- Seals the joint where air and dirt pass from the cleaning head into the removable bin of a robot vacuum cleaner.
- Datum: robot's middle, heights from the floor.
- Fixed side: a flat upright wall with an opening 112 mm wide, from z 35 to 45.5, corner radius 2 mm.
- Moving side: the bin's flat door, which arrives square to the wall and stops 2.0 to 2.2 mm from it. Its own opening is 112 mm wide, from z 35 to 45. Its flat face ends at z 47.3. From z 49 up, the bin juts 1.4 mm ahead of that face, to 0.6 mm from the wall.
- Sensors sit in the wall from 76 mm either side of the middle.
- Suction about 0.6 kPa; dust and hair; the bin goes in and out daily.
- The bin's latch is light, so the seal must not push hard.
- 500,000 a year.

Because the door closes square on, nothing slides across the seal's face, and a flat ring of soft foam is enough. I cut it from 3 mm sheet. In a gap of 2.0 to 2.2 mm it is squeezed by 27 to 33%, which takes up an uneven door with little load on the latch.

The ring follows the wall's opening exactly, so no edge hangs into the air stream to catch hair. It is 3.2 mm wide, but 2.7 mm along the top, which gives 118.4 x 16.4 mm outside and enough area to glue. The outer corners have a 5 mm radius.

The top edge is the weak side. The door's flat face covers only 1.8 mm of the foam's width there.

That edge also has little room above it. At the full 3.2 mm it would end at z 48.7, 0.3 mm under the part of the bin that juts over the door, and soft foam can be half a millimetre out once it is cut and glued. The bin would then scuff the foam and in time peel it off. So the top strip is only 2.7 mm wide, which leaves 0.8 mm and still reaches 0.9 mm past the top of the door's flat face.

A steel-rule die cuts the whole outline in one stroke, and foam needs no mould.

The model, in CadQuery:

```python
"""Mouth gasket. Foam round the mouth, drawn as cut; the bin's door squeezes it by 27 to 33%.

It is drawn lying flat: x runs across from the robot's middle, y is the height from the floor, and z runs from the wall toward the bin.
"""

import cadquery as cq

mouth_x, mouth_z, gasket_width, gasket_t = 56, (35, 45.5), 3.2, 3
top_width = 2.7  # the top strip stays 0.8 under the part of the bin that juts over the door


def rounded_block(x0, x1, y0, y1, radius):
    """A block as thick as the gasket, with its upright edges rounded."""
    return (
        cq.Workplane("XY", origin=(x0, y0, 0))
        .box(x1 - x0, y1 - y0, gasket_t, centered=False)
        .edges("|Z")
        .fillet(radius)
    )


gasket = rounded_block(
    -mouth_x - gasket_width, mouth_x + gasket_width, mouth_z[0] - gasket_width, mouth_z[1] + top_width, 5
).cut(rounded_block(-mouth_x, mouth_x, *mouth_z, 2))

result = gasket
```
